Inside a grill's casing, this pipe takes natural gas from a tap to a burner.

- Tap outlet and burner inlet face the same way, toward the casing's back, with their ends in one plane. The inlet is 130 mm to the side of the outlet and 19.5 mm higher; in the second place where the pipe is used it is 19.5 mm lower.
- Both ends are M10 × 1 unions for 6 mm pipe. The pipe enters each by 5 mm. The nut and olive need 12 mm of straight pipe and must slide back far enough to come free.
- The casing's back is 54 mm behind the unions.
- Gas: 20 mbar, for a 2.7 kW burner. Little pressure may be lost.
- Warm surroundings; it must be removable for service.
- 300 a year, two per grill.

Both unions face backward, so the pipe is a plain flat U. Their centres are √(130² + 19.5²) = 131.5 mm apart. The U is simply turned to the slope, and one shape serves both places.

I bend it from 6 × 1 copper tube, which an olive grips well and which bends cold to a 15 mm radius. Each leg has 28 mm of straight pipe, so the nut can slide back clear of its thread before it meets the bend. The U reaches 41 mm behind the unions and leaves 13 to the casing's back.

A 2.7 kW burner takes about 0.28 m³/h. In the 4 mm bore that is 6 m/s, and over some 205 mm of pipe it costs roughly 0.3 mbar of the 20.

The model, in CadQuery:

```python
"""Long gas pipe."""

import math
import cadquery as cq

SKIN = 1.0  # covers, trays and grill casing
GRILL_W = 356
BURNER_PITCH = 138
BURNER_COUNT = 4
BURNER_Z = [620.5 - k * BURNER_PITCH for k in range(BURNER_COUNT)]
VENTURI = (30, 9)
TAP_PITCH = 125
TAP_Z = [610 - k * TAP_PITCH for k in range(BURNER_COUNT)]
TAP_X = GRILL_W / 2 - SKIN
TAP_DEPTH = 17
GAS_X = TAP_X - TAP_DEPTH
PIPE_D, PIPE_WALL, PIPE_R, PIPE_LEG = 6, 1, 15, 28
PIPE_RISE = [b + VENTURI[1] - t for b, t in zip(BURNER_Z, TAP_Z)]
PIPE_SPAN = [math.hypot(GAS_X - VENTURI[0], rise) for rise in PIPE_RISE]


def gas_pipe(width):
    """A U from the tap, at the origin, to the burner; its legs lie along z."""
    top = PIPE_LEG + PIPE_R
    path = (
        cq.Workplane("XZ")
        .moveTo(0, 0)
        .lineTo(0, PIPE_LEG)
        .tangentArcPoint((PIPE_R, PIPE_R))
        .lineTo(width - PIPE_R, top)
        .tangentArcPoint((PIPE_R, -PIPE_R))
        .lineTo(width, 0)
    )
    return (
        cq.Workplane("XY")
        .circle(PIPE_D / 2)
        .circle(PIPE_D / 2 - PIPE_WALL)
        .sweep(path)
    )


result = gas_pipe(PIPE_SPAN[0])
```
